We need the rotating face of a shaft seal for a water pump. It turns at 2975 rpm against a fixed silicon carbide face that reaches from 20.5 to 29 mm radius.

Depths count downward from the running face. The ring is glued into a turning carrier's pocket, 54.1 mm in diameter, whose floor is 10 mm down. An O-ring 54 × 2 in the pocket's wall seals it between 5.1 and 7.9 mm. Through the middle runs a sleeve of 39 mm diameter. At 12 mm depth this sleeve steps out to 44 mm, and that step must catch the ring if it is pushed down 2 mm.

Clean water at up to 25 bar and 80 °C surrounds the ring; air is inside. The carrier slides on the 44 mm diameter and is sealed there, so pressure closes the faces only outside 22 mm radius. The faces should stay shut without carrying the full pressure. One ring per pump, 1,500 pumps a year.

The width of the running face decides how hard the seal presses, so I set that first. It reaches from 21 to 25 mm radius. Water closes it on the area outside 22 mm, which is (25² − 22²) / (25² − 21²) = 0.77 of the face. At 25 bar the faces then carry about 19 bar. The water film between them pushes back with roughly half of the 25 bar, so they stay shut.

The ring is silicon carbide, fired, ground and lapped. It rubs at 311.5 × 0.023 = 7.2 m/s against the same material, and needs a hard, flat face that water doesn't corrode.

The body is 54 mm in diameter, for the pocket and its O-ring, and 10 mm high. A bevel of 2 mm brings it down to the narrower face. The back edge is chamfered, so that it slips past the O-ring.

The 42 mm bore clears the sleeve by 1.5 mm all round, but is too small to pass the 44 mm step.

CAD program (OpenSCAD, mm):

```openscad
// Seal ring. z = 0 is its back; the running face is on top, at z = 10.

$fn = 180;

FACE_BORE_R = 21;
FACE_R = 25;
SEAL_RING_R = 27;
SEAL_RING_H = 10;

rotate_extrude()
    polygon([
        [FACE_BORE_R, 0],
        [SEAL_RING_R - 0.6, 0],
        [SEAL_RING_R, 1],
        [SEAL_RING_R, SEAL_RING_H - 2],
        [FACE_R, SEAL_RING_H],
        [FACE_BORE_R, SEAL_RING_H]
    ]);
```
